Under each motor of a spraying drone is a housing, open below, with the motor's speed controller inside. This part closes it. The datum is the motor's axis; inboard is negative.

- The housing is 46 mm wide at -72 mm, 88 mm at -42 mm and 68 mm at 42 mm, with a round nose to 54 mm. Its opening starts at -64 mm.
- It has M3 threads at (-39, ±38) and (37, ±29.5).
- The controller, 70 x 36 mm, has M3 threads on the centre line at -32 and 24 mm. It must give its heat to the outside air.
- On the two front arms a spray tube's flange is screwed on from below, with M3 screws at (-6, ±25).
- Water that gets in must get out.
- One pattern should serve all four arms, 800 pieces a year.

Heat decides this one. The controller needs a metal path to the air, so the cover itself is the heat sink: 2 mm 5052 sheet, laser-cut, deburred and anodised. The controller is screwed flat on it with a thermal pad between, and the outer face lies open to the air below the arm.

The outline follows the housing 1 mm inside its edge, so a small error in position never leaves a lip sticking out. At the inboard end it stops square at -67 mm, which overlaps the opening by 3 mm.

All nine holes are 3.4 mm: four for the housing, two for the controller, two for the spray flange and one drain near the nose at 45 mm. On the rear arms the flange's pair stays open and drains too. With no bends and no threads, the part is finished when it leaves the laser and the anodising bath.

The model, in FreeCAD:

```python
"""Mount cover."""

import FreeCAD as App
import Part
from FreeCAD import Vector

CLEAR = {3: 3.4}
SIDES = (-1, 1)
MOUNT_R = 6.5
MOUNT_SIDE, MOUNT_NOSE = [(-75, 23), (-72, 23), (-42, 44), (42, 34)], 54
BAY_X = -64
COVER_T, COVER_INSET, COVER_DRAIN, COVER_SCREWS = 2, 1, (45, 0), [(-39, -38), (-39, 38), (37, -29.5), (37, 29.5)]
ESC_X = -4
ESC_SCREW_X = 28
FLANGE_X = -6
FLANGE_SCREW_Y = 25
ESC_SCREWS = [(ESC_X + i * ESC_SCREW_X, 0) for i in SIDES]
FLANGE_SCREWS = [(0, i * FLANGE_SCREW_Y) for i in SIDES]


def mount_outline(inset, start):
    """The mount's plan, drawn in by inset and cut square at start."""
    tip_x, tip_y = MOUNT_SIDE[-1]
    points = [Vector(x, y, 0) for x, y in reversed(MOUNT_SIDE)]
    points += [Vector(x, -y, 0) for x, y in MOUNT_SIDE]
    edges = [Part.LineSegment(a, b).toShape() for a, b in zip(points, points[1:])]
    edges.append(Part.Arc(Vector(tip_x, -tip_y, 0), Vector(MOUNT_NOSE, 0, 0), Vector(tip_x, tip_y, 0)).toShape())
    outline = Part.Face(Part.Wire(edges)).makeOffset2D(-inset, 2)
    keep = Part.makeBox(200, 200, 2, Vector(start, -100, -1))
    return outline.common(keep).Faces[0]


cover = mount_outline(COVER_INSET, BAY_X - 3).extrude(Vector(0, 0, COVER_T))
corners = [e for e in cover.Edges if e.BoundBox.ZLength > COVER_T / 2]
cover = cover.makeFillet(MOUNT_R, corners)

screws = [COVER_DRAIN, *COVER_SCREWS, *ESC_SCREWS, *((FLANGE_X + x, y) for x, y in FLANGE_SCREWS)]
holes = [Part.makeCylinder(CLEAR[3] / 2, COVER_T + 2, Vector(x, y, -1)) for x, y in screws]

result = cover.cut(holes)
Part.show(result)
```
